A toy drone's cell sits in a bay open below, and a child changes it without tools. This part closes the bay. Datum: middle of the bay's mouth, x toward the hinge side, heights from the rim.

- Mouth about 27 × 55 mm, within walls that measure 29 × 57 mm outside.
- Hinge eyes: 2.4 mm bore, axis at x = 17 and 0.9 mm above the rim. Their facing sides are 59.2 mm apart, each 1.1 mm thick, and they can spring outward. Their lower inner edges are bevelled by 0.5 mm as a lead-in. Saddles lie 2.25 mm above the axis.
- Catch on the body: a spring tab 10 mm wide at y = 3.1, its face at x = −13.45. A 0.75 mm ledge holds whatever lies between the rim and 1.4 mm below it. The tab's tip hangs 3.2 mm below the rim; pushing it outward frees the catch, and a stray fingertip must not.
- The part must swing past 180° and stay attached.
- The cell warms in use and needs air.
- Yearly need: 100,000.

A flat ABS plate, 1.2 mm thick, fits between rim and ledge with 0.2 mm to spare. It is injection moulded and parted through the hinge axis, so the pivots need no slides.

Two knuckles of 2.1 mm radius stand 0.8 mm beyond the plate's ends and turn under the saddles. Each carries a stub 2.2 mm across and 1.1 mm long. The upper half of the stub's end is bevelled by 30°, so pressing the door upward wedges the eyes apart until the stubs click in. The lower half stays square and holds the closed door. Past 180° the bevel comes underneath, so the hold is weaker there and has to be tested.

A notch on the far side clears the catch by 1.1 mm at each end. In front of it a ridge, 14 mm long, reaches 0.5 mm lower than the catch's tip. A fingernail fits between ridge and tab; a fingertip from this side is held off. Eight slots of 15 × 2.4 mm let air to the cell.

The model, in CadQuery:

```python
"""Battery door, closed. The middle of the bay's mouth, at the rim, lies at (0, -3.1, -13)."""

import math
import cadquery as cq

CELL_L = 42
CELL_Y = 3
BAY_HALF = 13.3
BAY_REAR = -30.5
CELL_Z = -13
DOOR_T = 1.2
BAY_FRONT = CELL_Y + CELL_L / 2 + 0.3
DOOR_Z = CELL_Z - DOOR_T
BELLY_WALL = 1.2  # outside the bay's roof line, with its draft
BELLY_HALF, BELLY_ENDS = BAY_HALF + BELLY_WALL, (BAY_REAR - BELLY_WALL, BAY_FRONT + BELLY_WALL)
KNUCKLE_R = 2.1
KNUCKLE_L = 3.2
KNUCKLE_OUT = 0.8
STUB_D = 2.2
STUB_L = 1.1
HINGE_X, HINGE_Z = BELLY_HALF + KNUCKLE_R + 0.4, DOOR_Z + KNUCKLE_R
LATCH_W = 10
LATCH_GAP = 1.1
LATCH_TIP_Z = DOOR_Z - 2
GUARD_Z = LATCH_TIP_Z - 0.5
GUARD_XS, GUARD_W = (-10.4, -9.2), 14  # a ridge before the latch's tip: a nail reaches the tip, a fingertip does not


def tan(degrees):
    return math.tan(math.radians(degrees))


def rib(xs, ys, root, tip, draft):
    """A rib or pocket along z that spans xs and ys at its tip and is wider toward its root."""
    grow = abs(tip - root) * tan(draft)
    width, length = abs(xs[1] - xs[0]), abs(ys[1] - ys[0])
    return (
        cq.Workplane("XY", origin=(sum(xs) / 2, sum(ys) / 2, root))
        .rect(width + 2 * grow, length + 2 * grow)
        .workplane(offset=tip - root)
        .rect(width, length)
        .loft(ruled=True)
    )


KNUCKLE_ENDS = [(y + way * KNUCKLE_OUT, way) for y, way in zip(BELLY_ENDS, (-1, 1))]  # outer face, and the way that it looks


def stub(y, way):
    """One pivot of the door; the upper half of its end is bevelled, and wedges the hinge eye aside."""
    end = y + way * STUB_L
    bevel = (
        cq.Workplane("YZ", origin=(HINGE_X, end, HINGE_Z))
        .polyline([(0, 0), (-way * STUB_D * tan(30), STUB_D), (way * STUB_D, STUB_D), (way * STUB_D, 0)])
        .close()
        .extrude(STUB_D, both=True)
    )
    return (
        cq.Workplane("XZ", origin=(HINGE_X, y, HINGE_Z))
        .circle(STUB_D / 2)
        .extrude(-way * STUB_L)
        .cut(bevel)
    )


door = (
    cq.Workplane("XY", origin=(0, sum(BELLY_ENDS) / 2, DOOR_Z))
    .rect(2 * BELLY_HALF, BELLY_ENDS[1] - BELLY_ENDS[0])
    .extrude(DOOR_T)
    .edges("|Z and <X")
    .fillet(1)
)
for y, way in KNUCKLE_ENDS:  # straps to the knuckles
    strap = (
        cq.Workplane("XY", origin=(HINGE_X - KNUCKLE_R, y - way * KNUCKLE_L, DOOR_Z))
        .rect(2 * KNUCKLE_R, 2 * KNUCKLE_L)
        .extrude(DOOR_T)
    )
    door = door.union(strap)

# notch for the latch
notch = (
    cq.Workplane("XY", origin=(-BAY_HALF - 3 / 2, 0, DOOR_Z))
    .rect(3, LATCH_W + 2 * LATCH_GAP)
    .extrude(DOOR_T)
)
slots = (
    cq.Workplane("XY", origin=(0, CELL_Y, DOOR_Z))
    .rarray(5, 24, 4, 2)
    .slot2D(15, 2.4, 90)
    .extrude(DOOR_T)
)
door = door.cut(notch).cut(slots)

for y, way in KNUCKLE_ENDS:
    knuckle = (
        cq.Workplane("XZ", origin=(HINGE_X, y - way * KNUCKLE_L / 2, HINGE_Z))
        .moveTo(-KNUCKLE_R, 0)
        .lineTo(-KNUCKLE_R, -KNUCKLE_R)
        .lineTo(0, -KNUCKLE_R)
        .threePointArc((KNUCKLE_R * math.sqrt(0.5), KNUCKLE_R * math.sqrt(0.5)), (-KNUCKLE_R, 0))
        .close()
        .extrude(KNUCKLE_L / 2, both=True)
    )
    door = door.union(knuckle).union(stub(y, way))

door = door.union(rib(GUARD_XS, (-GUARD_W / 2, GUARD_W / 2), DOOR_Z, GUARD_Z, 2))

result = door
```
